Inside a robot joint, this part holds two magnetic read heads, 5 mm high, that face Ø60 rings turning 5.5 mm below and above it; 1000 are needed a year. Four pillars within Ø139 bear it, with M3 threads at radius 62 mm and 35°, 145°, 215° and 325°, and Ø3 dowels at that radius at 27.5° and 152.5°, while a Ø30 shaft turns in the middle. The heads sit at radius 32 mm, below at 65° and above at 295°, each with two M3 screws 3 mm further out and two Ø2 pegs 3 mm further in, 16 mm apart; a motor plug, 22 by 8 mm, passes at 57 mm on the 180° side with screws 15.5 mm to each side, and a bar screwed on at x = −42, y = ±18 mm passes about 19 W to the pillars.

What counts is where the heads sit: flat, 0.5 mm from their rings, and in the same place after every repair. A flat 3 mm sheet of 5052 does that and also conducts the bar's heat down to the pillars. The outline, Ø139 with a Ø34 hole that clears the shaft by 2 mm, is laser cut, as are the plain screw holes and the notch for the motor plug.

A laser doesn't cut closely enough for dowels and pegs, so these are reamed in one set-up on the mill, together with the M3 threads. Three millimetres give each thread six turns, enough for a head that weighs a few grams.

The dowels stand 110 mm apart. One goes into a round hole. The other has a slot, 4 by 3.02 mm, that points at the first, so it only stops the plate from turning and a small error in their distance doesn't jam it.

The model, in FreeCAD:

```python
"""Large encoder plate."""

import math
import FreeCAD as App
import Part
from FreeCAD import Vector

FIT = 0.04
SMALL_PIN_D = 3  # dowels clock every bolted joint from the base to the tool flange
COLUMN_ANGLES = (35, 145, 215, 325)  # four pillars of the stator carrier bear the encoder plate, and on it the posts of board and cap
PLATE_PIN_ANGLES = (27.5, 152.5)
PLATE_SLOT = SMALL_PIN_D + 1, SMALL_PIN_D + FIT / 2  # the second dowel lies in a slot that points at the first, and only keeps the plate from turning
PLATE_T = 3
READER_SCREWS, READER_PEG_D = 16, 2
LEAD_ANGLES = {"motor encoder": 65, "output encoder": 295}
HEAT_SCREW_IN = 4
EAR_SCREW = 4.5
PLUG_W, PLUG_H = 22, 8

motor_lead_r = 57
rotor_bearing_bore = 40
shaft_bearing_bore = 30
carrier_d = 140
pillar_w = 22
column_r = 62
bridge_x = -38
code_r = rotor_bearing_bore / 2 + 10
plate_r = carrier_d / 2 - 0.5
shaft_collar = shaft_bearing_bore + 2
SCREW_D, SCREW_CLEAR = 3, 3.4


def polar(r, angle, z=0):
    return Vector(r * math.cos(math.radians(angle)), r * math.sin(math.radians(angle)), z)


def holes(places, d):
    """Cutters through the whole plate."""
    return [Part.makeCylinder(d / 2, PLATE_T + 2, Vector(p.x, p.y, -1)) for p in places]


def reader_places():
    """The motor's reader hangs under the plate and the output's stands on it; the lead leaves outward."""
    return [App.Placement(polar(code_r + 2, a), App.Rotation(Vector(0, 0, 1), a)) for a in LEAD_ANGLES.values()]


def reader_screws(place):
    return [place.multVec(Vector(3, s * READER_SCREWS / 2, 0)) for s in (1, -1)]


def reader_pegs(place):
    return [place.multVec(Vector(-3, s * READER_SCREWS / 2, 0)) for s in (1, -1)]


def motor_plug_screws():
    return [Vector(-motor_lead_r, s * (PLUG_W / 2 + EAR_SCREW), 0) for s in (1, -1)]


def heat_bar_screws():
    return [Vector(bridge_x - HEAT_SCREW_IN, s * (pillar_w - HEAT_SCREW_IN), 0) for s in (1, -1)]


def plug_notch():
    x, w = PLUG_H / 2 + 0.5 - motor_lead_r, PLUG_W + 1
    height = PLATE_T + 2
    box = Part.makeBox(plate_r, w, height, Vector(x - plate_r, -w / 2, -1))
    return box.makeFillet(1, [e for e in box.Edges if abs(e.Length - height) < 1e-6])


def plate_slot():
    """The line between the dowels runs along x."""
    length, width = PLATE_SLOT
    r = width / 2
    x = length / 2 - r
    wire = Part.Wire([
        Part.LineSegment(Vector(-x, -r, 0), Vector(x, -r, 0)).toShape(),
        Part.Arc(Vector(x, -r, 0), Vector(x + r, 0, 0), Vector(x, r, 0)).toShape(),
        Part.LineSegment(Vector(x, r, 0), Vector(-x, r, 0)).toShape(),
        Part.Arc(Vector(-x, r, 0), Vector(-x - r, 0, 0), Vector(-x, -r, 0)).toShape(),
    ])
    slot = Part.Face(wire).extrude(Vector(0, 0, PLATE_T + 2))
    return slot.translated(polar(column_r, PLATE_PIN_ANGLES[1], -1))


screws = [polar(column_r, a) for a in COLUMN_ANGLES] + motor_plug_screws() + heat_bar_screws()
reader_taps = [p for place in reader_places() for p in reader_screws(place)]
pegs = [p for place in reader_places() for p in reader_pegs(place)]

plate = Part.makeCylinder(plate_r, PLATE_T)
plate = plate.cut(
    holes([Vector(0, 0, 0)], shaft_collar + 2)
    + [plug_notch()]
    + holes(screws, SCREW_CLEAR)
    + holes(reader_taps, SCREW_D)
    + holes(pegs, READER_PEG_D)
    + holes([polar(column_r, PLATE_PIN_ANGLES[0])], SMALL_PIN_D)
    + [plate_slot()]
)

result = plate
Part.show(result)
```
